Each of a drone's four folding arms is held to its lower bearing plate by one pin, against a spring inside the arm.

- Heights count from the arm's underside. The pin passes 2.6 mm bores in arm and plate.
- Its upper end bears on the arm at 12.35 mm, on one side only, from 0.5 mm off the axis outward. It lies inside a 4.9 mm bore in which it must turn freely.
- Below, a bought E-clip (JIS B 2805, size 2, 0.4 mm thick) bears on the plate at -1.5 mm. It needs a groove 2.0 mm across at its root.
- The front plates end at -3 mm and the rear plates at -4.3 mm, and the pin, the same for both, may not stick out.
- Pull: 22 to 35 N, for the life of the drone. The arm turns round the pin at every folding.
- Outdoor use, with some damp.
- It is pushed in from above by hand. 200,000 a year.

At 200,000 a year, turning a pin from 4.8 mm bar would cut most of the metal to chips. Heading it from wire in one blow forms the head without waste, and the groove can be rolled afterwards. Low-carbon steel C10C upsets well, and 5 µm of zinc protects it from damp.

The shank is 2.5 mm across, with 0.1 mm of play in the bores. The head is 4.8 mm across and 1.2 mm high. It just clears the 4.9 mm bore and leaves a bearing ledge 1.1 mm wide beside the arm's 2.6 mm bore.

From the head's underside to the clip's bearing face is 12.35 + 1.5 = 13.85 mm. The groove is 0.5 mm wide, for a 0.4 mm clip. Its 2.0 mm root is the weakest section. As the arm lifts the head on one side, the clip may also pull on one side of the groove, at most 1.25 mm off the axis: 35 N / 3.14 mm² + 35 N x 1.25 mm / 0.785 mm³ = 67 MPa, far below yield. The pin ends at -3 mm, flush with the front plates and inside the rear ones, with a 0.25 mm chamfer that finds the bores.

CAD program (OpenSCAD, mm):

```openscad
// Hinge pin. Its head bears on z = 0, and its shank points down.

$fn = 96;

LEAD_IN = 0.3;
ARM_H = 11;
PIN_D = 2.5;
PIN_HEAD_H = 1.2;
PIN_END = -3;
CLIP_Z = -1.5;
CLIP_GROOVE = 2;
CLIP_T = 0.4;
PIN_TIP = 0.25;
GROOVE_PLAY = 0.1;  // the groove is that of a JIS B 2805 E-clip, size 2
TRUNNION_D = 4.8;
TRUNNION_H = 1.2;
HEEL_H = 0.15;
PIN_HEAD_Z = ARM_H + TRUNNION_H + HEEL_H;

r = PIN_D / 2;
groove = CLIP_Z - PIN_HEAD_Z;
end = PIN_END - PIN_HEAD_Z;
head = TRUNNION_D / 2;

module pin() {
    rotate_extrude()
        difference() {
            polygon([
                [0, end],
                [r - PIN_TIP, end],
                [r, end + PIN_TIP],
                [r, 0],
                [head, 0],
                [head, PIN_HEAD_H - LEAD_IN],
                [head - LEAD_IN, PIN_HEAD_H],
                [0, PIN_HEAD_H]
            ]);
            translate([CLIP_GROOVE / 2, groove - CLIP_T])
                square([1, CLIP_T + GROOVE_PLAY]);
        }
}

pin();
```
